This is the upper handle of a pair of crimping pliers. It turns inside the lower one and also holds the tool shut for carrying. Measure from the handle rivet: x toward the hand, y away from the lower handle, z from the mid-plane.

- Lower handle's ears: 13.24 mm apart inside. The rivet's shank is 5.96 mm.
- Jaw rivet at x −14, y 12, entering from +z: 6 mm hole there, 5 mm opposite. The jaw tail is 8 mm thick.
- Round the handle rivet, between the walls: a spring coil 7.3 mm long.
- Lock pin, 5 mm, carried by the lower handle 13 mm from the rivet when locked and 21 mm when free. Its line lies 3° below x when shut, 33° when open. An 8 mm ring rides on it from z 3.6 to 6.6.
- The opening spring's 0.3 N m must not release the lock; a squeeze must.
- A rubber grip is pushed on from the rear, its bore ending at x 161.

Load: 500 N at x 112. Salt water; 20,000 a year.

A plain channel of 2.28 mm stainless 420, pressed, hardened and painted, fits the space. It is 12.8 mm over the walls, 0.22 mm clear of each outer ear, and 8.24 mm inside for the jaw tail and the coil.

The lock needs no extra piece, because the ear on the −z side ends in a hook. Its lip rises about 7° toward the tip. The opening spring presses the lip against the pin with about 23 N (0.3 N m / 13 mm), which keeps the pin in, and a squeeze lifts it clear. The hook's tip ends near x 17, ahead of the free pin.

On the +z side the ring needs the room, so that wall's hook is cut away. One ear therefore takes the whole locking load, which is small.

At 500 N the walls see about 160 MPa near x 32, where they are shallowest under high bending. Saw teeth on the shank's free edges keep the grip on.

The part in CadQuery (millimetres):

```python
"""Inner handle."""

import math

import cadquery as cq

THROUGH = 40  # past the side of any piece
LINK_X = 14
RIVET_Y = 12
RIVET_HOLE = 6
STUB_HOLE = 5
BORE_CHAMFER = 0.3
TAIL_T = 8
SHEET, CHANNEL_R = 2.28, TAIL_T / 2 + 0.12  # the paint leaves the tail 0.2 of play
BACK_Y = 24.5
BEND_Y = BACK_Y - SHEET - CHANNEL_R
TAPER_X, TAPER, HANDLE_END = 90, 0.55, 161  # the shank's end shares the draft of the grip's bore
NOSE = [(-11.5, 26, 0), (-11.5, 20.5, 1.5), (-22, 17, 2.5), (-22, 9.5, 2.5), (-7.5, 3.5, 4)]
INNER_EAR = [(-7.5, -7.5, 7.5), (16, -7.5, 2), (17, -3.4, 1.5), (8, -4.5, 2.5), (8, 3.8, 4), (29.5, 4, 1.5), (32, 7, 4)]
HOOK_TRIM = [(8.5, 0, 0), (3.5, -10, 0), (20, -10, 0), (20, 0, 0)]  # the near wall's hook makes way for the friction ring
EDGE_X, EDGE_Y, EDGE_RISE, KNEE_X = 35, 7, 2.5, 115  # the shank's free edges rise by so many degrees as far as a knee
BARB_XS, BARB = (75, 88, 101), [(0, 0, 1.2), (0.8, -0.6, 1.2), (8, 0, 1.2)]  # saw teeth that keep the grip on
EDGE = [(EDGE_X, 0, 0), *[(x + dx, dy, r) for x in BARB_XS for dx, dy, r in BARB], (KNEE_X, 0, 40)]
SHANK = [*[(x, EDGE_Y + (x - EDGE_X) * math.tan(math.radians(EDGE_RISE)) + dy, r) for x, dy, r in EDGE],
         (HANDLE_END, 17, 0), (HANDLE_END, 26, 0)]
SIDE_Z = CHANNEL_R + SHEET
INNER_HOLES = [(0, 0, RIVET_HOLE), (-LINK_X, RIVET_Y, STUB_HOLE)]


def rounded(corners):
    """An outline with a radius at each corner, which starts at a sharp one."""
    points = [cq.Vector(x, y, 0) for x, y, _ in corners]
    outline = cq.Workplane("XY").moveTo(points[0].x, points[0].y)
    for i in range(1, len(corners)):
        corner, r = points[i], corners[i][2]
        if r == 0:
            outline = outline.lineTo(corner.x, corner.y)
            continue
        back = (points[i - 1] - corner).normalized()
        ahead = (points[(i + 1) % len(points)] - corner).normalized()
        half = back.getAngle(ahead) / 2
        start = corner + back * (r / math.tan(half))
        middle = corner + (back + ahead).normalized() * (r / math.sin(half) - r)
        end = corner + ahead * (r / math.tan(half))
        outline = (
            outline.lineTo(start.x, start.y)
            .threePointArc((middle.x, middle.y), (end.x, end.y))
        )
    return outline.close()


def channel(grow):
    """The room inside a handle, grown all round."""
    radius = CHANNEL_R + grow
    section = (
        cq.Workplane("YZ", origin=(TAPER_X, 0, 0))
        .moveTo(-THROUGH, -radius)
        .lineTo(BEND_Y, -radius)
        .threePointArc((BEND_Y + radius, 0), (BEND_Y, radius))
        .lineTo(-THROUGH, radius)
        .close()
    )
    front = section.extrude(-TAPER_X - THROUGH, combine=False)
    shank = section.toPending().extrude(HANDLE_END - TAPER_X + THROUGH, combine=False, taper=TAPER)
    return front.union(shank)


def handle(ear):
    """A channel of one thickness, cut to the handle's outline."""
    outline = rounded(NOSE + ear + SHANK).extrude(THROUGH, both=True)
    return channel(SHEET).cut(channel(0)).intersect(outline)


part = handle(INNER_EAR).cut(rounded(HOOK_TRIM).extrude(SIDE_Z))

# a rivet's holes: chamfered for its shank in the near wall, and `far` across in the other
near_wall = cq.Workplane("XY", origin=(0, 0, SIDE_Z))
for x, y, far in INNER_HOLES:
    part = (
        part.copyWorkplane(near_wall)
        .pushPoints([(x, y)])
        .cskHole(RIVET_HOLE, RIVET_HOLE + 2 * BORE_CHAMFER, 90, depth=SIDE_Z)
        .pushPoints([(x, y)])
        .hole(far)
    )

result = part
```
